Design a guard for the upright waist motor of a painting robot. It keeps knocks and most overspray off the motor, which is sealed in itself.

The motor stands on a cast shelf. Take the shelf's top as height 0 and the motor's axis as centre, with left and right as seen from the front. The motor is 236 mm high. Its flange is 130 mm square and 14 mm thick, and its body above that is 128 mm across. The shelf runs from 79 mm behind the axis to 69 mm in front, and 75 mm to each side. Its left side is a flat upright face, free for fixing down to 40 mm below the top; a vent screw sits lower. From 10 mm behind the axis forward it is free only to 20 mm below the top, as the turret's barrel juts out there.

Power and encoder plugs leave the motor on the right, between heights 150 and 236, and must stay within reach. The guard has to come off to the left without disturbing them. When the robot's lower arm leans back, it passes on the left, over 100 mm from the axis, and its stop buffer comes to 75 mm in front of the axis. The turret swings at 175°/s. Build rate: 400 a year.

Because the plugs leave on the right, the hood has only a left wall, a top, a front and a back. It is open to the right and below, and pulls off to the left once the lower arm is swung forward.

One blank of 4 mm S355 is laser-cut and folded three times. At 400 a year this needs no press tool. The corners where the folds meet stay open, so nothing has to be welded. The thick sheet is there for knocks.

The hood is 148 mm wide, flush with the shelf, and 132 mm deep. Inside it measures 140 mm. The motor stands 5 mm off the shelf's middle, so its flange reaches as far forward as the inside of the front wall, and has 10 mm at the back. A front wall down to the shelf would leave no play for paint or for a fold that is 0.5 mm out, and the hood could jam on the flange or miss its screws. So the front wall ends 16 mm above the shelf. It passes 2 mm over the flange, and clears the motor's body by 1 mm, which is room for both. A front fold 1° too tight would bring that wall's free edge in by over 2 mm and jam it on the body, so this fold must measure 90° to 91° inside, never less. The top clears the encoder cap by 3 mm.

The back ends 1 mm above the shelf. The left wall runs 17 mm below the shelf's top, where three M5 screws hold it to the flat face.

The model, in CadQuery:

```python
"""Motor hood, lying on its left wall: x runs to the front, y down and z to the right.

The origin is on the outside of that wall, at the hood's top, 243 mm above the shelf and 5 mm behind the motor's axis.
SHELF_X, WAIST_MOTOR_Z and HOOD_TOP count from the robot's waist axis and floor.
"""

import math
import cadquery as cq

CLEARANCE = {3: 3.4, 4: 4.5, 5: 5.5, 6: 6.6, 8: 9, 10: 11, 12: 13.5, 16: 17.5}  # ISO 273


class Bolts:
    """Cap screws of class 12.9, set with threadlocker, at spots of a joint face; grip is the length that they clamp."""

    def __init__(self, spots, d, grip, length):
        self.spots, self.d, self.grip, self.length = spots, d, grip, length


class Flange:
    """A leg of sheet that is folded up square. root: on the underside where the bend starts, x outward."""

    def __init__(self, root, width, height):
        self.root, self.width, self.height = root, width, height


SHELF_X = (-249, -101)
WAIST_MOTOR_Z = 359
HOOD_THICK, HOOD_TOP, HOOD_DEPTH, HOOD_SKIRT = 4, 602, 132, 18
HOOD_WIDTH, HOOD_HEIGHT = SHELF_X[1] - SHELF_X[0], HOOD_TOP - WAIST_MOTOR_Z - 1
HOOD_FOLD = 2 * HOOD_THICK
HOOD_FRONT = HOOD_TOP - WAIST_MOTOR_Z - 16  # the front wall ends above the motor's flange, which is 14 thick
HOOD_LEGS = [Flange(cq.Plane((0, HOOD_FOLD, 0), (0, -1, 0), (-1, 0, 0)), HOOD_WIDTH - 3 * HOOD_FOLD, HOOD_DEPTH),
             *(Flange(cq.Plane((side * (HOOD_WIDTH / 2 - HOOD_FOLD), (end + 1.5 * HOOD_FOLD) / 2, 0),
                               (side, 0, 0), (0, -side, 0)),
                      end - 1.5 * HOOD_FOLD, HOOD_DEPTH) for side, end in ((1, HOOD_FRONT), (-1, HOOD_HEIGHT)))]
HOOD_SEAT = cq.Plane((0, HOOD_HEIGHT + 10, HOOD_THICK), (1, 0, 0), (0, 0, -1))
HOOD_BOLTS = Bolts(((-58, 0), (-20, 0), (20, 0)), 5, HOOD_THICK, 10)


def cleared(face, bolts):
    """Clearance holes over a joint face."""
    return cq.Workplane(face).pushPoints(bolts.spots).circle(CLEARANCE[bolts.d] / 2).extrude(bolts.grip)


def fold(leg, thick):
    """A square bend, with an inside radius of one thickness, and its leg."""
    s = math.sqrt(0.5)
    return (
        cq.Workplane(leg.root)
        .moveTo(0, 0)
        .threePointArc((2 * thick * s, 2 * thick * (1 - s)), (2 * thick, 2 * thick))
        .lineTo(2 * thick, leg.height)
        .lineTo(thick, leg.height)
        .lineTo(thick, 2 * thick)
        .threePointArc((thick * s, thick * (2 - s)), (0, thick))
        .close()
        .extrude(leg.width / 2, both=True)
    )


hood = (
    cq.Workplane("XY", origin=(0, HOOD_FOLD, 0))
    .box(HOOD_WIDTH - 2 * HOOD_FOLD, HOOD_HEIGHT + HOOD_SKIRT - HOOD_FOLD, HOOD_THICK, centered=(True, False, False))
)
for leg in HOOD_LEGS:
    hood = hood.union(fold(leg, HOOD_THICK))
hood = hood.cut(cleared(HOOD_SEAT, HOOD_BOLTS))

result = hood
```
